- Post that carries one side of a chair's cloth back and the rear of an armrest.
- Datum: the post's axis at the top of the bar it stands in; lengths run along the axis, which leans back 15°.
- Bar below: 35 mm thick, with a 24 mm through hole on the axis.
- Armrest: a level 13.9 mm round tenon enters from the front. Its axis crosses the post's at 144.4 mm, and it ends 0.6 mm behind that crossing.
- Cloth sleeve: 80 mm round inside, between 200 and 354 mm up. It slips on over the top by hand and must not slide down past the armrest.
- Load at 277 mm: 320 N toward the other post and 165 N rearward. The armrest helps with the second.
- Yearly need: 10,000.

A round post can do all this in one turning. Beech on a CNC lathe gives the 410 mm length, and the armrest's socket is cut afterwards.

The foot is 23.9 mm thick and reaches 33 mm into the bar, where its lower edge comes flush. This is the critical section: 320 N × 277 mm / 1,340 mm³ = 66 MPa, against about 105 MPa at breaking.

Above, the post swells to 27 mm, because the 14 mm socket removes wood past the middle. The swell ends at 184 mm in a shoulder 85 mm round, which an 80 mm sleeve can't pass. The cove above it is 19.1 mm thick at its thinnest. The armrest joins lower down and can't relieve it, so both loads bend it in full, together 360 N: 360 N × 89 mm / 688 mm³ = 47 MPa. It stays less stressed than the foot.

From there the post tapers from 24 to 20 mm, so the sleeve slides on easily. The 22.5 mm knob is 71 mm round and lets it over. Coves and corners have radii that a lathe tool can follow.

The part in FreeCAD (millimetres):

```python
"""Back post."""

import math

import FreeCAD as App
import Part
from FreeCAD import Vector

GLUE, GLUE_ROOM = 0.1, 0.5  # play round a tenon and beyond its end
EASE = 2
RUNNER_Z = 458
RUNNER_H = 35
BACK_X, RAKE = -152, 15
FOOT_D, BACK_IN = 24, 33  # the foot goes into the runner, the bar below, until its lower edge is flush with the underside
SWELL_D, SWELL_AT, SHOULDER_AT = 27, 110, 184  # heights along the back post, from the runner
COVE_D, COVE_AT, SLIM_D, SLIM_AT, THIN_D, THIN_AT = 18, 188, 24, 193, 20, 352
NECK_D, NECK_AT, KNOB_D, KNOB_AT, CROWN_D, POST_H = 16, 360, 22.5, 370, 19, 377
ARM_Z = 623
ARM_T = 19
PEG_D = 14
PEG_END = -190
NAIL_IN = 7  # the foot stays straight up to this height above the runner


def round_corner(before, corner, after, radius):
    """Start, middle and end of the arc that rounds a corner between two straight lines."""
    back, onward = (before - corner).normalize(), (after - corner).normalize()
    half = back.getAngle(onward) / 2
    inward = (back + onward).normalize()
    reach = radius / math.tan(half)
    return corner + back * reach, corner + inward * (radius / math.sin(half) - radius), corner + onward * reach


RUNNER_TOP = RUNNER_Z + RUNNER_H


def eased_neck(thin, neck, knob, crown, radius):
    """Start, middle and end of the arc that rounds the neck, between the taper and the knob."""
    knob_circle = Part.Circle(neck, knob, crown)
    knob_centre, reach = knob_circle.Center, knob_circle.Radius + radius
    along = (thin - neck).normalize()
    out = Vector(-along.z, 0, along.x)
    offset = neck + out * radius - knob_centre
    back = offset.dot(along)
    centre = knob_centre + offset + along * (math.sqrt(back**2 - offset.dot(offset) + reach**2) - back)
    directions = (out * -1, (neck - centre).normalize(), (knob_centre - centre).normalize())
    return [centre + direction * radius for direction in directions]


def back_post_section():
    """Foot, swell, shoulder, cove, the taper on which the back's sleeve wedges, neck and knob."""
    foot, neck, crown = (FOOT_D - GLUE) / 2, Vector(NECK_D / 2, 0, NECK_AT), Vector(CROWN_D / 2, 0, POST_H)
    swell, shoulder = Vector(SWELL_D / 2, 0, SWELL_AT), Vector(SWELL_D / 2, 0, SHOULDER_AT)
    cove, slim = Vector(COVE_D / 2, 0, COVE_AT), Vector(SLIM_D / 2, 0, SLIM_AT)
    thin, knob = Vector(THIN_D / 2, 0, THIN_AT), Vector(KNOB_D / 2, 0, KNOB_AT)
    neck_start, neck_middle, neck_end = eased_neck(thin, neck, knob, crown, EASE)
    shoulder_arc = round_corner(swell, shoulder, cove, 2 * EASE)
    cove_arc = round_corner(shoulder, cove, slim, EASE)
    slim_arc = round_corner(cove, slim, thin, EASE)
    lower = Part.makePolygon([
        crown,
        Vector(0, 0, POST_H),
        Vector(0, 0, -BACK_IN),
        Vector(foot, 0, -BACK_IN),
        Vector(foot, 0, NAIL_IN),
        swell,
        shoulder_arc[0],
    ])
    upper = [
        Part.Arc(*shoulder_arc),
        Part.LineSegment(shoulder_arc[2], cove_arc[0]),
        Part.Arc(*cove_arc),
        Part.LineSegment(cove_arc[2], slim_arc[0]),
        Part.Arc(*slim_arc),
        Part.LineSegment(slim_arc[2], thin),
        Part.LineSegment(thin, neck_start),
        Part.Arc(neck_start, neck_middle, neck_end),
        Part.Arc(neck_end, knob, crown),
    ]
    return Part.Face(Part.Wire(lower.Edges + [curve.toShape() for curve in upper]))


# the arm's peg, brought from the chair's frame into the post's
peg = Part.makeCylinder(
    PEG_D / 2,
    SWELL_D,
    Vector(PEG_END - GLUE_ROOM - BACK_X, 0, ARM_Z + ARM_T / 2 - RUNNER_TOP),
    Vector(1, 0, 0),
)
peg.rotate(Vector(0, 0, 0), Vector(0, 1, 0), RAKE)

post = back_post_section().revolve(Vector(0, 0, 0), Vector(0, 0, 1), 360).cut(peg)

result = post
Part.show(result)
```
